Between a lathe tool's steel pocket and its trigon insert (80° corners, 12.7 mm circle, 0.8 mm nose) lies a replaceable support that carries 1,800 N of cutting force near one corner, plus about 1.1 kN of clamping, and shields the pocket when an insert breaks. Heights count from the pocket floor: the insert's underside is at 4.76 mm, and the pocket's walls stand 6.35 mm from the centre, with a corner at their foot that may not be sharp. A lock pin passes through, 8 mm in diameter up to 2.3 mm, widening at 45° to a 9 mm collar between 2.8 and 3.5 mm; locked, it stands 0.08 mm off centre toward the walls, and it must keep the support from sliding out or falling out during insert changes. Yearly need: 4,000.

Tungsten carbide resists denting under the loaded corner. Powder pressing gives the trigon outline and stepped hole directly, provided that everything opens one way, so the collar's recess opens upward. Both faces are then ground, since thickness sets the tip's height.

A 12.5 mm circle leaves 0.1 mm to the walls, so the pin drives the insert, not the shim, onto them. The corner radius of 1.2 mm keeps the shim about 0.4 mm behind the insert's tip.

The hole is 8.2 mm. With the pin locked 0.08 mm toward the walls, the shim can slide out by only 0.02 mm. The 9 mm collar cannot pass the hole, so the shim stays captive. The recess is 9.4 mm wide and leaves (12.5 − 9.4)/2 = 1.55 mm of wall.

The lowest 0.25 mm is set back and tapered to clear the corner at the foot of the walls.

The part in CadQuery (millimetres):

```python
"""Shim. With stock, as sintered: that much thicker on each face."""

from math import cos, radians, sin
import cadquery as cq

NOSE_ANGLE = 80
SHIM_IC, SHIM_T, SHIM_NOSE_R = 12.5, 4.76, 1.2
SHIM_FOOT, SHIM_SET_BACK = 0.25, 0.15  # its foot clears the corner between floor and walls
SHIM_HOLE, SHIM_RECESS_D, SHIM_LEDGE = 8.2, 9.4, 2.65  # the pin's barrel holds it in the pocket, and the collar keeps it captive


def polar(radius, angle):
    return cq.Vector(radius * cos(radians(angle)), radius * sin(radians(angle)))


def corners(*faces):
    """Where each face, given as (direction of its normal, distance), meets the next."""
    return [(polar(d, b - 90) - polar(e, a - 90)) * (1 / sin(radians(b - a))) for (a, d), (b, e) in zip(faces, faces[1:])]


def trigon(circle, nose):
    """The insert's shape round that inscribed circle, a corner on +x."""
    edges = [(corner + hand * (90 - NOSE_ANGLE / 2), circle / 2) for corner in (0, 120, 240) for hand in (-1, 1)]
    points = corners(*edges, edges[0])
    return (
        cq.Sketch()
        .polygon(points + points[:1])
        .vertices()
        .filter(lambda v: v.Center().Length > 0.6 * circle)
        .fillet(nose)
        .reset()
    )


def shim_bore(past):
    """The shim's hole and the countersunk recess for the pin's collar, running past both faces."""
    hole, recess = SHIM_HOLE / 2, SHIM_RECESS_D / 2
    return (
        cq.Workplane("XZ")
        .polyline([(0, -past), (hole, -past), (hole, SHIM_LEDGE - recess + hole), (recess, SHIM_LEDGE),
                   (recess, SHIM_T + past), (0, SHIM_T + past)])
        .close()
        .revolve(360, (0, 0, 0), (0, 1, 0))
    )


stock = 0

foot = (
    cq.Workplane("XY", origin=(0, 0, SHIM_FOOT))
    .placeSketch(trigon(SHIM_IC - 2 * SHIM_SET_BACK, SHIM_NOSE_R - SHIM_SET_BACK))
    .extrude(-SHIM_FOOT - stock, taper=30)
)

shim = (
    cq.Workplane("XY", origin=(0, 0, SHIM_FOOT))
    .placeSketch(trigon(SHIM_IC, SHIM_NOSE_R))
    .extrude(SHIM_T - SHIM_FOOT + stock)
    .union(foot)
    .cut(shim_bore(past=1))
)

result = shim
```
